Hydraulic oil for a mobile machine, at least 12 litres of it, needs a light tank that does not rust. The circuit runs at 22 L/min with a separate cooler, and the oil reaches 60 °C.

- It stands in a steel cradle, 164 × 410 mm inside. Datum: the centre of the cradle's floor, x across and y along.
- Top, at y = -118 mm: a return filter with a 64 mm bowl, 150 mm deep. Its lid, 144 mm across, is held by six threaded inserts of 7 mm on a 122 mm circle, and the opening under it is 96 mm.
- Top, at x = -40, y = 75 mm: a push-in filler plug of 30 mm that snaps under a 5 mm wall.
- Side facing -x, at y = 160 mm and 42 mm up: the suction fitting, 42 mm.
- Floor, at y = -150 mm: the drain fitting, 42 mm.
- Height up to 280 mm.
- 60 tanks a year.

Sixty hollow boxes a year will not pay for a blow mould, and a welded steel tank is heavier and can rust. Rotational moulding in HDPE needs only a simple two-part mould and gives a closed body without seams.

Outside it measures 162 × 402 × 252 mm, which leaves 1 mm at each side and 4 mm at each end of the cradle. With a 5 mm wall it holds about 14.4 L to the brim, so 12 L fit with air above. The wall also suits the filler plug's snap. All edges have 12 mm radii, where the powder builds up evenly.

The openings are routed afterwards, which places them better than the mould would. The filler's hole is 0.1 mm tight on its plug. The two fittings are spin-welded. The six inserts are melted into holes of 6.4 mm, 0.6 mm tight. In holes of 7 mm, as wide as the inserts themselves, no plastic would flow into the knurls, and the inserts would neither hold the lid nor seal. Return and suction lie 278 mm apart along the tank, so the oil has time to lose its air.

The part in CadQuery (millimetres):

```python
"""Oil tank."""

import cadquery as cq

TANK = (162, 402, 252)
TANK_FOOT = 420
TANK_WALL = 5
TANK_R = 12
FILTER_Y = -118
FILTER_OPENING = 96
FILTER_SCREWS = 122
FILLER_AT = (-40, 75)
FILLER_D = 30
PLUG_TIGHT = 0.1  # of the filler plug in the tank's wall
INSERT_D = 7
INSERT_TIGHT = 0.6  # plastic that melts into the inserts' knurls
SUCTION_Y = 160
SUCTION_Z = 462
DRAIN_Y = -150
PORT_D = 42


def tank_body(wall):
    """The tank's outside, or the room inside a wall."""
    x, y, z = TANK
    return (
        cq.Workplane("XY", origin=(0, 0, z / 2))
        .box(x - 2 * wall, y - 2 * wall, z - 2 * wall)
        .edges()
        .fillet(TANK_R - wall)
    )


tank = (
    tank_body(0)
    .cut(tank_body(TANK_WALL))
    .faces(">Z")
    .workplane(origin=(0, FILTER_Y, TANK[2]))
    .hole(FILTER_OPENING, 10)
    .faces(">Z")
    .workplane(origin=(0, FILTER_Y, TANK[2]))
    .polarArray(FILTER_SCREWS / 2, 0, 360, 6)
    .hole(INSERT_D - INSERT_TIGHT, 10)
    .faces(">Z")
    .workplane(origin=(*FILLER_AT, TANK[2]))
    .hole(FILLER_D - PLUG_TIGHT, 10)
    .faces("<X")
    .workplane(origin=(-TANK[0] / 2, SUCTION_Y, SUCTION_Z - TANK_FOOT))
    .hole(PORT_D, 10)
    .faces("<Z")
    .workplane(origin=(0, DRAIN_Y, 0))
    .hole(PORT_D, 10)
)

result = tank
```
